- Job: the top member of a portal in a drone's landing gear. Datum: its middle.
- Legs: 30 mm tubes, joined rigidly at 454 mm either side. They lean out 9.9° and stand on the skids 510 mm from the middle.
- Knee braces: 28 mm tubes, joined from below at 206 mm either side.
- Three clamps with 30 mm bores, each 80 mm long, sit at the middle and at 392 mm either side. Each is pinned by two M6 bolts, 29 mm either side of its centre. The outer clamps' bolts lie level; the middle one's lie 6° off level, since its post leans.
- Load: a hard landing pushes up 1.73 kN at each foot, and the outer clamps hold it down. In flight the struts and posts that the clamps carry bring the lift of the drone's arms into the welded frame, which stresses it to 210 MPa at full throttle.
- Outdoors, with stones and salt; 60 a year.

If the knee braces gave no help, a hard landing would bend this tube with 1.73 kN × 118 mm = 204 N m. At 30 mm outside and a 1.2 mm wall that is 271 MPa. S355 steel takes it, as it does the 210 MPa of full throttle, and keeps its strength where legs and braces are welded on; welded 6061 of this size would not.

The outside diameter matches both legs and clamps, so the corners mitre evenly. Each end is cut 40° off square, half of the 80° turn from tube to leg, and the two tubes meet on a common oval.

Six 6.6 mm holes take the clamp bolts. They run across the tube, near the middle of its depth, where vertical bending stresses it least. The middle pair is drilled 6° off level to suit its leaning post. The tube is sawn and drilled in a jig, and powder-coated after welding. Powder does not reach the bore, and the bolt holes let salt water in, so with this coat alone the 1.2 mm wall would rust unseen from inside. The coated frame is therefore flooded with cavity wax through these holes before the clamps go on. It is turned until the wax has wetted the tube's whole bore, and drained through the legs' open lower ends. The clamps' seats and the rims of the holes are then wiped clean, so that the clamps grip and no wax spoils the bolts' thread locker.

The part in CadQuery (millimetres):

```python
"""Cross tube. Along x, mitred down to both legs; once the frame is welded and coated, cavity wax goes in through the bolt holes."""

import math
import cadquery as cq

CLEAR = {3: 3.4, 4: 4.5, 5: 5.5, 6: 6.6, 8: 9, 10: 10.5}  # clearance holes
HUB_HALF = 40  # half the gap between the two plates of the drone's body
PLATE_T = 4
DECK_Z = HUB_HALF + PLATE_T
FRAME_D = 30
FRAME_WALL = 1.2
SKID_X = 510
SKID_Z = -735
PORTAL_Y, PORTAL_X, PORTAL_Z = 392, 454, -415
TEE_BOLT_X = 29
FOOT_DROP = 19
FOOT_RS = (380, 355, 380, 287, 380, 355, 380, 287)  # top ends of the posts and struts, from the drone's upright axis; one for each gap between its eight arms
END_BAYS = (1, 5)
SIDES = (1, -1)


def tan(degrees):
    return math.tan(math.radians(degrees))


FOOT_Z = -DECK_Z - FOOT_DROP
LEG_LEAN = math.degrees(math.atan2(SKID_X - PORTAL_X, PORTAL_Z - SKID_Z))

MITRE = (90 - LEG_LEAN) / 2
END_LEAN = math.degrees(math.atan2(PORTAL_Y - FOOT_RS[END_BAYS[0]], FOOT_Z - PORTAL_Z))

top_x = PORTAL_X + FRAME_D * tan(MITRE)
bottom_x = PORTAL_X - FRAME_D * tan(MITRE)
mitred = (
    cq.Workplane("XZ")
    .polyline([(-bottom_x, -FRAME_D), (bottom_x, -FRAME_D), (top_x, FRAME_D), (-top_x, FRAME_D)])
    .close()
    .extrude(FRAME_D, both=True)
)

tee_bolts = (
    cq.Workplane("XZ")
    .pushPoints([(x + s * TEE_BOLT_X, 0) for x in (-PORTAL_Y, PORTAL_Y) for s in SIDES])
    .circle(CLEAR[6] / 2)
    .extrude(FRAME_D, both=True)
)
middle_bolts = (
    cq.Workplane("XZ")
    .transformed(rotate=(-END_LEAN, 0, 0))
    .pushPoints([(s * TEE_BOLT_X, 0) for s in SIDES])
    .circle(CLEAR[6] / 2)
    .extrude(FRAME_D, both=True)
)

tube = (
    cq.Workplane("YZ")
    .workplane(offset=-PORTAL_X - FRAME_D)
    .circle(FRAME_D / 2)
    .circle(FRAME_D / 2 - FRAME_WALL)
    .extrude(2 * (PORTAL_X + FRAME_D))
    .intersect(mitred)
    .cut(tee_bolts)
    .cut(middle_bolts)
)

result = tube
```
